Three wire pairs cross the back of a cueing glove, and each must give 16 mm when the wearer makes a fist. Design the overlay that protects the knuckles and houses that slack.

From the middle of the controller's underside (x to the thumb, y to the wrist), the pairs arrive between (6, -32) and (12, -42). Their cores are 1 mm thick and lie side by side. The loops spread between y = -31 and -54 as far as x = -34. The little finger's loop goes on round the edge of the hand, about (-45, -29), with an 8 mm bend radius.

The ring and middle pairs pass through the glove's 1 mm back at about y = -66 and -63, and must be threaded there after sewing. Gussets 4 mm wide lie between the fingers, and 3 mm hems edge the finger mouths. Twenty are needed yearly.

The slack needs a roof that stays up, so this is 1 mm leather blocked over a hand form. A flat overlay sewn tight would press on the loops and stop them feeding out.

The form raises a pocket along the wires' path and a round bay for the little finger's loop. Both stand 1.5 mm off the back, which leaves 0.5 mm over a 1 mm core. They fade out over 7 mm, and the bay also closes toward the side seam, so most of the stitched edge lies flat.

Two openings over the ring and middle knuckles expose the places where those pairs go through the glove, so a bodkin can reach them after sewing. The leather stops at least 3.5 mm short of the gaps between the fingers and 3 mm short of the little finger's mouth, clear of gussets and hems. Openings and seven small perforations are punched, then the outline is cut.

CAD program (CadQuery, mm):

```python
"""Knuckle panel."""

import math
import cadquery as cq

HAND = [
    (-108, -58, 69, 6, (-47, -41, -68), (-14, -26, -51), (16, -25, -50), (53, -27, -50)),
    (-90, -56, 62, 6, (-45, -33, -60), (-16, -19, -46), (13, -18, -44), (47, -20, -45)),
    (-74, -54, 57, 6, (-43, -26, -53), (-18, -13, -42), (11, -11, -40), (42, -14, -41)),
    (-58, -52, 51, 5, (-42, -20, -47), (-20, -8, -38), (9, -6, -36), (36, -9, -37)),
    (-42, -50, 47, 2, (-38, -15, -41), (-19, -5, -33), (6, -3, -32), (31, -5, -34)),
    (-22, -49, 44, 0, (-35, -6, -39), (-19, -4, -36), (3, -4, -36), (26, -4, -38)),
    (0, -50, 45, 0, (-35, -6, -41), (-19, -4, -43), (1, -4, -46), (24, -4, -53)),
    (22, -47, 41, 0, (-32, -7, -43), (-19, -4, -45), (0, -4, -48), (20, -4, -52)),
    (42, -42, 29, 0, (-26, -5, -41), (-15, -1, -45), (-4, 0, -46), (12, -3, -43)),
    (54, -42, 24, 0, (-28, -2, -38), (-17, 2, -42), (-7, 3, -43), (8, 0, -40)),
    (70, -46, 20, 0, (-32, 1, -35), (-21, 5, -39), (-11, 6, -40), (4, 3, -37)),
    (86, -50, 16, 0, (-36, 4, -32), (-25, 8, -36), (-15, 9, -37), (0, 6, -34)),
]
FULLNESS = 2.4  # of the hand's edges; 2 is an ellipse
PALM_GROOVE = 0.8  # of the groove on the back
HAND_SECTIONS = 25
SIDE_SEAM = cq.Plane(origin=(0, 0, -23), xDir=(10, 0, 1), normal=(-1, -1, 10))  # between back and palm
CLOTH = 1  # back, palm and thumb stall
LEATHER = 1
HEM_WIDTH = 3
PANEL_TOP = CLOTH + LEATHER
DROOP = 15
PATTERN = cq.Plane(
    origin=(0, 0, 0),
    xDir=(1, 0, 0),
    normal=(0, -math.sin(math.radians(DROOP)), math.cos(math.radians(DROOP))),
)
FAR = 100  # past the glove
CROTCHES = [((-30.5, -56), 0), ((-5, -64), 6), ((21.5, -57), 16)]  # place and heading of the gaps between the stalls
GAP = 4
MATT = 3.5  # the leather stops so far short of each gap
MOUTHS = [((-43, -75), -10), ((-16, -92), 0), ((13, -89), 3), ((44, -82), 17)]
CORNER = 5  # of the leather panels
KNUCKLE_PANEL = [(-62, -10), (-37, -12), (-31, -22), (4, -22), (7, -32), (13, -39), (17, -48), (16, -58), (19, -76), (11, -77), (0, -75), (1, -58),
                 (-11, -58), (-10, -67), (-9, -79), (-17, -80), (-31, -77), (-31, -95), (-62, -95)]
KNUCKLE_OPENINGS = [[(1, -52), (12, -52), (13, -60), (13, -70), (7, -70), (3, -60)], [(-22, -52), (-15, -53), (-15, -63), (-16, -72), (-22, -72), (-23, -60)]]
POCKET = [(12, -42), (0, -44), (0, -41), (-20, -41), (-36, -40)]  # along this line the panel lies loose on the back, and the slack of three pairs lies between them
POCKET_H, POCKET_R, POCKET_FADE = 1.5, 11, 7
BAYS = [((-45, -29), 9), ((48, -41), 8)]  # middle and radius of the room for the little pair's loop; the second, for the index finger's pair, lies beyond this panel
BAY_CLOSE = 5  # over this way a bay closes toward the side seam
PERFORATION = 1.2
KNUCKLE_PERFORATIONS = [(-32, -30), (-14, -44), (-11, -37), (-5, -46), (4, -36), (-12.5, -54), (-12.5, -73)]


def through(xs, ys, x):
    """The value at x of a curve through the points that never overshoots them, and runs on straight at its ends."""
    rates = [(b - a) / (q - p) for p, q, a, b in zip(xs, xs[1:], ys, ys[1:])]
    slopes = [rates[0], *(2 * p * q / (p + q) if p * q > 0 else 0 for p, q in zip(rates, rates[1:])), rates[-1]]
    if not xs[0] < x < xs[-1]:
        end = 0 if x <= xs[0] else -1
        return ys[end] + slopes[end] * (x - xs[end])
    k = max(i for i, p in enumerate(xs) if p <= x)
    step = xs[k + 1] - xs[k]
    t = (x - xs[k]) / step
    return (1 + 2 * t) * (1 - t) ** 2 * ys[k] + t * (1 - t) ** 2 * step * slopes[k] + t * t * (3 - 2 * t) * ys[k + 1] + t * t * (t - 1) * step * slopes[k + 1]


def hand_row(y):
    columns = zip(*[(*row[1:4], *row[4], *row[5], *row[6], *row[7]) for row in HAND])
    left, right, groove, *digits = (through([row[0] for row in HAND], column, y) for column in columns)
    return left, right, groove, digits[0::3], digits[1::3], digits[2::3]


def skin(x, y, side=1):
    """The point of the hand's back (side 1) or palm (side -1) at x, y."""
    left, right, groove, xs, backs, palms = hand_row(y)
    back, palm = through(xs, backs, x), through(xs, palms, x)
    out = min(max((xs[0] - x) / (xs[0] - left), (x - xs[-1]) / (right - xs[-1]), 0), 1)
    dip = sum(math.sin(math.pi * (x - a) / (b - a)) ** 2 for a, b in zip(xs, xs[1:]) if a < x < b)
    half = (back - palm) / 2 * (1 - out**FULLNESS) ** (1 / FULLNESS) - groove * dip * (0.4 + 0.6 * dip) * (1 if side > 0 else PALM_GROOVE)
    return cq.Vector(x, y, (back + palm) / 2 + side * half)


def draped(across, y):
    """The point of the skin for a point of a loop or bay: past the outer fingers' crowns, across is measured round the hand's edge."""
    left, right, _, xs, _, _ = hand_row(y)
    if xs[0] <= across <= xs[-1]:
        return skin(across, y)
    crown, edge = (xs[0], left) if across < xs[0] else (xs[-1], right)
    side = cq.Wire.makePolygon([skin(crown + (edge - crown) * math.sin(math.radians(turn)), y) for turn in range(91)])
    return side.positionAt(abs(across - crown) / side.Length())


BAYS_ON_SKIN = [(draped(*at), radius) for at, radius in BAYS]


def ease(t):
    t = min(max(t, 0), 1)
    return t * t * (3 - 2 * t)


def pocket(point):
    """How far the knuckle panel stands off the back."""
    here, line = cq.Vector(point.x, point.y), [cq.Vector(at) for at in POCKET]
    off = min((here - a - (b - a) * min(max((here - a).dot(b - a) / (b - a).Length**2, 0), 1)).Length for a, b in zip(line, line[1:]))
    off_bay = min((point - middle).Length - radius for middle, radius in BAYS_ON_SKIN)
    above_seam = (point - SIDE_SEAM.origin).dot(SIDE_SEAM.zDir)
    bay = ease(1 - off_bay / POCKET_FADE) * ease(above_seam / BAY_CLOSE)
    return POCKET_H * max(ease(1 - (off - POCKET_R) / POCKET_FADE), bay)


def hand_ring(y):
    """Points round the hand, from the middle of the palm."""
    left, right, _, xs, _, _ = hand_row(y)
    edge = [(1 + math.tan(math.radians(turn)) ** FULLNESS) ** (-1 / FULLNESS) for turn in range(0, 90, 15)]
    across = [xs[0] + (left - xs[0]) * e for e in edge]
    across += [a + (b - a) * k / 8 for a, b in zip(xs, xs[1:]) for k in range(8)]
    across += [xs[-1] + (right - xs[-1]) * e for e in (0, *edge[::-1])]
    middle = len(across) // 2
    return [skin(x, y, -1) for x in across[middle:0:-1]] + [skin(x, y) for x in across] + [skin(x, y, -1) for x in across[-2:middle:-1]]


def ring_axis(ring):
    quarter = len(ring) // 4
    return (ring[2 * quarter] - ring[0]).cross(ring[3 * quarter] - ring[quarter]).normalized()


def lofted(rings, level):
    """The solid through flat rings of points, each grown in its plane so that the skin moves out by level and pocket."""
    wires = []
    for i, ring in enumerate(rings):
        before, after, axis = rings[max(i - 1, 0)], rings[min(i + 1, len(rings) - 1)], ring_axis(ring)
        points = []
        for j, point in enumerate(ring):
            normal = (ring[(j + 1) % len(ring)] - ring[j - 1]).cross(after[j] - before[j]).normalized()
            normal = normal - axis * normal.dot(axis)
            points.append(point + normal * ((level + pocket(point)) / normal.dot(normal)))
        spline = cq.Edge.makeSpline(points, periodic=True, parameters=list(range(len(ring) + 1)))
        wires.append(cq.Wire.assembleEdges([spline]))
    return cq.Solid.makeLoft(wires)


def hand(level):
    """The hand, grown by level."""
    front, rear = HAND[0][0], HAND[-1][0]
    return lofted([hand_ring(front + (rear - front) * k / (HAND_SECTIONS - 1)) for k in range(HAND_SECTIONS)], level)


def layer(under, top):
    """A skin between two levels over the hand's back, down to the side seam."""
    above_seam = cq.Workplane(SIDE_SEAM).rect(5 * FAR, 5 * FAR).extrude(2 * FAR)
    return cq.Workplane(obj=hand(top)).cut(hand(under)).intersect(above_seam)


def ahead(heading):
    return cq.Vector(math.sin(math.radians(heading)), -math.cos(math.radians(heading)))


def pattern_plane():
    """The pattern's workplane, below the glove."""
    return cq.Workplane(PATTERN).workplane(offset=-FAR)


def shaped(points):
    """A prism through the corners, each rounded as far as its sides allow."""
    points = [cq.Vector(p) for p in points]
    bends = []
    for a, b, c in zip([points[-1], *points], points, [*points[1:], points[0]]):
        leg = min(CORNER * math.tan((b - a).getAngle(c - b) / 2), 0.45 * (b - a).Length, 0.45 * (c - b).Length)
        bends.append((b - (b - a).normalized() * leg, b + (c - b).normalized() * leg))
    outline = pattern_plane().moveTo(bends[-1][1].x, bends[-1][1].y)
    for start, end in bends:
        outline = outline.lineTo(start.x, start.y).tangentArcPoint((end.x, end.y), relative=False)
    return outline.close().extrude(2 * FAR)


def gap(k, width=GAP):
    """The slot between stall k and the next."""
    at, heading = CROTCHES[k]
    middle = cq.Vector(at) + ahead(heading) * (FAR / 2)
    return pattern_plane().pushPoints([(middle.x, middle.y)]).slot2D(FAR + width, width, 90 + heading).extrude(2 * FAR)


def finger_strip(k, start, end):
    """The part of finger k's lane, between the middles of its two gaps, from start to end ahead of its mouth."""
    borders = [((-FAR, 0), 0), *CROTCHES, ((FAR, 0), 0)]
    (a, left), (b, right) = borders[k], borders[k + 1]
    at, heading = MOUTHS[k]
    corners = [cq.Vector(a) + ahead(left) * (1.5 * FAR), cq.Vector(b) + ahead(right) * (1.5 * FAR), cq.Vector(b), cq.Vector(a)]
    lane = pattern_plane().polyline([(p.x, p.y) for p in corners]).close().extrude(2 * FAR)
    middle = cq.Vector(at) + ahead(heading) * ((start + end) / 2)
    strip = (
        pattern_plane()
        .transformed(rotate=(0, 0, heading), offset=(middle.x, middle.y, 0))
        .rect(FAR, end - start)
        .extrude(2 * FAR)
    )
    return lane.intersect(strip)


def knuckle_panel_pattern():
    """A leather panel: it stops at the gussets and the hems."""
    panel = shaped(KNUCKLE_PANEL)
    for k in range(len(MOUTHS)):
        panel = panel.cut(finger_strip(k, -HEM_WIDTH, FAR / 2))
    for k in range(len(CROTCHES)):
        panel = panel.cut(gap(k, GAP + 2 * MATT))
    for opening in KNUCKLE_OPENINGS:
        panel = panel.cut(shaped(opening))
    perforations = pattern_plane().pushPoints(KNUCKLE_PERFORATIONS).circle(PERFORATION / 2).extrude(2 * FAR)
    return panel.cut(perforations)


solid = layer(CLOTH, PANEL_TOP)
pattern = knuckle_panel_pattern()

result = pattern.intersect(solid)
```
